The robot's head stands on two bent brackets, and these need a base on top of the rotating neck shaft. Use the shaft's axis as datum, with x to the side and y to the back. The shaft is 39 mm across with a 20 mm cable bore. Its M3 threads lie on a 15 mm radius at 45, 135, 225 and 330 degrees. The brackets' flat feet cover x from 5 to 27 mm on both sides and y to 27 mm either way; their M4 screws come from above at x 12, y 21, all four signs. Two neck covers, 42.5 mm in inside radius, are also screwed down from above with M4, at y 34 fore and aft. A hand on the brow tilts the head forward with 17.5 N m; the stop that takes this sits in the bracket at +x alone. We make 80 a year.

It is a flat ring, so I laser-cut it from 5 mm 5052 sheet, then tap and countersink it.

The outside is 80 mm across. The feet's corners lie 38.2 mm from the axis and so rest fully on it, and 2.5 mm stay free to the neck covers. The 20 mm bore continues the shaft's.

The brackets' feet lie right over the M3 screws that hold the plate to the shaft. Those screws are therefore countersunk flush, and go in before the brackets.

The six M4 holes are threaded through the full 5 mm, so no nuts are needed underneath. The bracket with the stop takes the 17.5 N m alone, so its rear screw pulls with about 360 N. The rear M3 screws pull with about 260 N each. That is light for both.

The part in CadQuery (millimetres):

```python
"""Neck plate."""

import math
import cadquery as cq

CLEAR = {3: 3.4, 4: 4.5, 5: 5.5, 6: 6.6, 8: 9, 10: 11}
ALU_T = 5
NECK_PLATE_D = 80
SLEEVE_BORE, SLEEVE_PCD, SLEEVE_TURNS = 20, 30, (45, 135, 225, 330)  # one screw is out of step, so gear and plate fit one way only
CHEEK_SCREWS = (12, 21)
NECK_SCREW_Y = 34

NECK_TAP = 4
NECK_SUNK = 3
SLEEVE_TAPS = [
    (SLEEVE_PCD / 2 * math.cos(math.radians(turn)), SLEEVE_PCD / 2 * math.sin(math.radians(turn)))
    for turn in SLEEVE_TURNS
]

result = (
    cq.Workplane("XY")
    .circle(NECK_PLATE_D / 2)
    .circle(SLEEVE_BORE / 2)
    .extrude(ALU_T)
    .faces(">Z")
    .workplane(origin=(0, 0, ALU_T))
    .rarray(2 * CHEEK_SCREWS[0], 2 * CHEEK_SCREWS[1], 2, 2)
    .hole(NECK_TAP)
    .pushPoints([(0, -NECK_SCREW_Y), (0, NECK_SCREW_Y)])
    .hole(NECK_TAP)
    .pushPoints(SLEEVE_TAPS)
    .cskHole(CLEAR[NECK_SUNK], 2 * 1.12 * NECK_SUNK, 90)
)
```
